Two of these tie the cart's side girders together, one near each end. The girders' inner faces are 1,120 mm apart, and their webs there run from 405 to 605 mm above the floor. An axle load can twist a girder with 1 kN m; assume that one tie takes it alone.

At one end the control cabinet, about 50 kg, hangs on the tie's outer face. It has four M8 bolts at 300 mm either side of the middle, at 490 and 560 mm height, put in from inside the cart. At the other end the outer face carries a sensor distributor on two M5 screws, 170 mm apart about the middle, and a small oiler on two more at 155 and 245 mm to the right. Those four are at 525 mm height. I'd like one part for both ends.

A channel suits this job: a flat back for the equipment and an open side toward the middle of the cart, where a key reaches the cabinet's bolts. I choose 160 x 65 x 8 mm in S355, sawn square to 1,120 mm and welded between the webs. It stands flush with their top at 605 mm, so its middle is at 525 mm.

A moment of 1 kN m on its section modulus of about 100 cm³ gives 10 MPa. The depth is there for stiffness and for room to mount things, not for strength.

Both ends get the same drilling: four 9 mm clearance holes for the cabinet and four M5 threads for the distributor and the oiler. Eight holes in a jig cost less than keeping two nearly equal parts apart, and the unused ones do no harm. The 8 mm back gives the M5 screws plenty of thread.

CAD program (CadQuery, mm):

```python
"""End member. The origin is the middle of the back's outer face, 525 mm above the floor.
z is up, +x is to the right as seen from outside the cart, and the flanges reach toward +y, the middle of the cart."""

import cadquery as cq

GIRDER_X = 620
GIRDER_W = 120
GIRDER_TOP = 620
FLANGE_T = 15
CHANNEL_H = 160
CHANNEL_W = 65
CHANNEL_T = 8
WEB_TOP = GIRDER_TOP - FLANGE_T
SPAN = 2 * GIRDER_X - GIRDER_W
OILER_X = 200
OILER_SCREWS = 90
CAB_BOLTS = [(x, z) for x in (-300, 300) for z in (490, 560)]
HUB_SCREWS = 170
CLEAR = {4: 4.5, 5: 5.5, 6: 6.6, 8: 9, 10: 11, 12: 13.5, 14: 15.5, 16: 17.5, 20: 22}  # clearance holes, ISO 273
SIDES = (-1, 1)

END_MEMBER_Z = WEB_TOP - CHANNEL_H / 2
cab_holes = [(x, z - END_MEMBER_Z) for x, z in CAB_BOLTS]
screw_holes = [(x + s * pitch / 2, 0) for x, pitch in ((0, HUB_SCREWS), (OILER_X, OILER_SCREWS)) for s in SIDES]

part = (
    cq.Workplane("YZ")
    .polyline([
        (0, -CHANNEL_H / 2),
        (CHANNEL_W, -CHANNEL_H / 2),
        (CHANNEL_W, -CHANNEL_H / 2 + CHANNEL_T),
        (CHANNEL_T, -CHANNEL_H / 2 + CHANNEL_T),
        (CHANNEL_T, CHANNEL_H / 2 - CHANNEL_T),
        (CHANNEL_W, CHANNEL_H / 2 - CHANNEL_T),
        (CHANNEL_W, CHANNEL_H / 2),
        (0, CHANNEL_H / 2),
    ])
    .close()
    .extrude(SPAN / 2, both=True)
)

part = (
    part.copyWorkplane(cq.Workplane("XZ"))
    .pushPoints(cab_holes)
    .circle(CLEAR[8] / 2)
    .cutBlind(-CHANNEL_T)
    .copyWorkplane(cq.Workplane("XZ"))
    .pushPoints(screw_holes)
    .circle(5 / 2)
    .cutBlind(-CHANNEL_T)
)

result = part
```
